Inside a servo's gear train this shaft takes 0.31 N m from a hat-shaped wheel and drives the next wheel at up to 1300 rpm. Heights start at the shoulder over the lower bush.

Bushes with 2.03 mm bores guide it: the lower one from -2.4 to -0.1, the upper from 4.5 to 6.8. At stall the upper one takes about 110 N and the lower one 40 N. The hat's crown sits on the shaft from 0 to 1.8; its hole will be broached to whatever section you choose, up to 5 mm across. The driven wheel has 35 teeth, module 0.4 and profile shift -0.4, lies at 2.25 to 4.25, and its axis is 9.0 mm away. The ratio is 3.5. Tooth force there is 144 N. Grease lubrication; 20,000 a year.

The ratio and centre distance give 10 teeth at module 0.4; a shift of +0.4 strengthens so small a pinion. Its body is 4.4 mm long between the bushes' 4.6 mm, so there is 0.1 mm of play at each end.

I make pinion and journals in one piece, turned from 16MnCr5 bar, hobbed, case-hardened, and ground on the journals and wheel seat. The 2 mm journals are 2.2 mm long. With 110 N acting 1.25 mm from the shoulder, the upper one bends to 110 × 1.25 / 0.785 = 175 MPa.

For the hat, the lower 1.8 mm of the teeth is turned down to 4.2 mm. The wheel presses on there and the tooth stubs key it, so torque doesn't depend on the press. That leaves 2.6 mm of full teeth, which covers the driven wheel with some to spare at both sides.

CAD program (FreeCAD, mm):

```python
"""Second pinion shaft."""

from math import acos, cos, degrees, pi, radians, sin, tan

import FreeCAD as App
import Part
from FreeCAD import Vector

JOURNAL_D = 2
PRESS_METAL = 0.02
SMALL_EDGE = 0.2
SHIFT, BACKLASH, PRESSURE_ANGLE = 0.4, 0.02, 20
SECOND_PINION = (0.4, 10, SHIFT)
SECOND_PINION_L = 4.4
SECOND_STUB_L = 1.8
JOURNAL_L = 2.2
SECOND_STUB = (4.2, 3.6, -PRESS_METAL)


def polar(radius, angle):
    return Vector(radius * cos(radians(angle)), radius * sin(radians(angle)), 0)


def tip_d(gear):
    module, teeth, shift = gear
    return module * (teeth + 2 + 2 * shift)


def gear_face(gear, backlash=BACKLASH):
    """Involute spur teeth, the first on +x."""
    module, teeth, shift = gear
    angle = radians(PRESSURE_ANGLE)
    pitch, tip = module * teeth / 2, tip_d(gear) / 2
    base, root = pitch * cos(angle), tip - 2.25 * module

    def half(radius):
        roll = acos(min(base / radius, 1))
        return degrees((module * (pi / 2 + 2 * shift * tan(angle)) - backlash) / (2 * pitch) + tan(angle) - angle - tan(roll) + roll)

    middle = (3 * base + 2 * tip) / 5
    toe = half(base)
    edges, step = [], 360 / teeth
    for at in (k * step for k in range(teeth)):
        edges += [
            Part.LineSegment(polar(root, at - toe), polar(base, at - toe)).toShape(),
            Part.Arc(polar(base, at - toe), polar(middle, at - half(middle)), polar(tip, at - half(tip))).toShape(),
            Part.Arc(polar(tip, at - half(tip)), polar(tip, at), polar(tip, at + half(tip))).toShape(),
            Part.Arc(polar(tip, at + half(tip)), polar(middle, at + half(middle)), polar(base, at + toe)).toShape(),
            Part.LineSegment(polar(base, at + toe), polar(root, at + toe)).toShape(),
            Part.Arc(polar(root, at + toe), polar(root, at + step / 2), polar(root, at + step - toe)).toShape(),
        ]
    return Part.Face(Part.Wire(edges))


def pinion_body(gear, length, stub, stub_l):
    """A pinion whose teeth are turned down at one end to a seat for its wheel, with a lead-in."""
    seat, clear = stub[0] / 2, tip_d(gear)
    lead_in = Part.makeCone(seat - SMALL_EDGE, seat, SMALL_EDGE)
    core = Part.makeCylinder(seat, stub_l - SMALL_EDGE, Vector(0, 0, SMALL_EDGE))
    waste = Part.makeCylinder(clear, stub_l).cut(lead_in.fuse(core))
    # Turn the seam of the round faces into a gap between teeth
    waste.rotate(Vector(0, 0, 0), Vector(0, 0, 1), 180 / gear[1])
    return gear_face(gear).extrude(Vector(0, 0, length)).cut(waste)


shaft = Part.makeCylinder(JOURNAL_D / 2, SECOND_PINION_L + 2 * JOURNAL_L, Vector(0, 0, -JOURNAL_L))
shaft = shaft.makeChamfer(SMALL_EDGE, [e for e in shaft.Edges if isinstance(e.Curve, Part.Circle)])
shaft = shaft.fuse(pinion_body(SECOND_PINION, SECOND_PINION_L, SECOND_STUB, SECOND_STUB_L))

result = shaft
Part.show(result)
```
